Thumb cap for the two-axis stick of a toy transmitter. Datum: the stick's pivot, z along the upright stick.

- Stem: 4 mm round with two flats 3 mm apart, top at z 13.5. The cap must stay on.
- The stick tilts 25 degrees each way on both axes. The cap must stop it there against the case, since the stick's own stop, at 30 degrees, is weak.
- Case window: 19 mm square with 6.5 mm corners, upper edge at z 9.4. The cap goes on before the case and should close the window from below at all tilts.
- Free under the case: between balls of 9.5 and 12.1 mm radius about the pivot, and round the stem above z 7. A circuit board lies at z -5.5.
- A thumb pushes sideways with up to 30 N, no higher than 18 mm above the pivot, and must not slip.
- 600,000 a year.

A ball-shaped skirt about the pivot keeps the same gap at every tilt. Its radius is 11.8 mm with a 1.1 mm wall, between the two limits. It reaches 78 degrees from the axis. At full tilt it still leaves gaps in the window's corners, about 2 mm on the diagonal. The skirt is also too wide for the window, which keeps the cap captive.

The neck's 4.6 mm radius sets the stop: at 25 degrees it meets the edge 12.5 mm from the pivot. There it takes 30 N x 17.8 / 12.5 = 43 N. The neck is cored to a 0.9 mm wall, with a 1.1 mm rib behind the places that touch on either axis.

The stem seat is 6 mm deep and 0.04 mm under size. The 15 mm pad is dished and has 20 grooves for grip. The part is moulded in ABS; the space between pad and skirt needs two slides.

CAD program (CadQuery, mm):

```python
"""Stick cap. Ball-shaped skirt, neck and ribbed thumb pad, about the stick's pivot."""

import math
import cadquery as cq

DRAFT = 0.7
DOME_R, DOME_WALL, DOME_SKIRT, PAD_R, PAD_Z, PAD_H, PAD_RIBS = 11.8, 1.1, 78, 7.5, 14.8, 3, 20
NECK_R, NECK_WALL, CAP_BOSS_R = 4.6, 0.9, 2.9  # at full tilt the neck meets the window's edge, so that the case takes the thumb's force
STEM = (4, 3)
STEM_TOP = 13.5
STEM_SEAT = 7.5


def tan(degrees):
    return math.tan(math.radians(degrees))


def stem_section(under=0.0):
    return cq.Sketch().circle((STEM[0] - under) / 2).rect(STEM[0], STEM[1] - under, mode="i")


on_ball = lambda r, degrees: (r * math.sin(math.radians(degrees)), r * math.cos(math.radians(degrees)))
inner = DOME_R - DOME_WALL
top = PAD_Z + PAD_H

root = CAP_BOSS_R + (inner - STEM_SEAT) * tan(DRAFT)
neck_out, neck_in = (NECK_R, math.sqrt(DOME_R**2 - NECK_R**2)), (root, math.sqrt(inner**2 - root**2))
hem = on_ball(DOME_R, DOME_SKIRT)
hem_in = (math.sqrt(inner**2 - hem[1] ** 2), hem[1])
cap = (
    cq.Workplane("XZ")
    .moveTo(0, top - 0.8)
    .lineTo(0, STEM_SEAT)
    .lineTo(CAP_BOSS_R, STEM_SEAT)
    .lineTo(*neck_in)
    .threePointArc(on_ball(inner, 45), hem_in)
    .lineTo(*hem)
    .threePointArc(on_ball(DOME_R, 45), neck_out)
    .lineTo(NECK_R, PAD_Z - 0.3)
    .lineTo(PAD_R, PAD_Z)
    .lineTo(PAD_R, PAD_Z + 0.8)
    .threePointArc((PAD_R - 1.1, top - 0.6), (PAD_R - 3.2, top))
    .threePointArc((2.7, top - 0.55), (1, top - 0.8))
    .close()
    .revolve(360, (0, 0, 0), (0, 1, 0))
)

# the neck is cored, but for a rib behind each place that meets the window
core_section = (
    cq.Sketch()
    .circle(NECK_R - NECK_WALL)
    .circle(root + 0.02, mode="s")
    .rect(2 * NECK_R, DOME_WALL, mode="s")
    .rect(DOME_WALL, 2 * NECK_R, mode="s")
)
cap = cap.cut(
    cq.Workplane("XY").workplane(offset=inner - 1).placeSketch(core_section).extrude(PAD_Z - inner + 1, taper=DRAFT)
)

flute = (
    cq.Workplane("XZ")
    .polyline([(PAD_R - 3, top), (PAD_R - 1.4, top - 1), (PAD_R - 0.3, PAD_Z + 1), (PAD_R + 1, PAD_Z + 1), (PAD_R + 1, top + 1), (PAD_R - 3, top + 1)])
    .close()
    .extrude(0.35, both=True)
)
for i in range(PAD_RIBS):
    cap = cap.cut(flute.rotate((0, 0, 0), (0, 0, 1), i * 360 / PAD_RIBS))

# press seat for the module's 4 x 3 stem; the skirt keeps the cap captive under the case's window
cap = cap.cut(
    cq.Workplane("XY").workplane(offset=STEM_SEAT).placeSketch(stem_section(0.04)).extrude(STEM_TOP - STEM_SEAT)
)
# cored under the pad
cap = cap.cut(cq.Workplane(obj=cq.Solid.makeCone(1.2, 1.1, top - 2.2 - STEM_TOP, pnt=cq.Vector(0, 0, STEM_TOP))))

result = cap
```
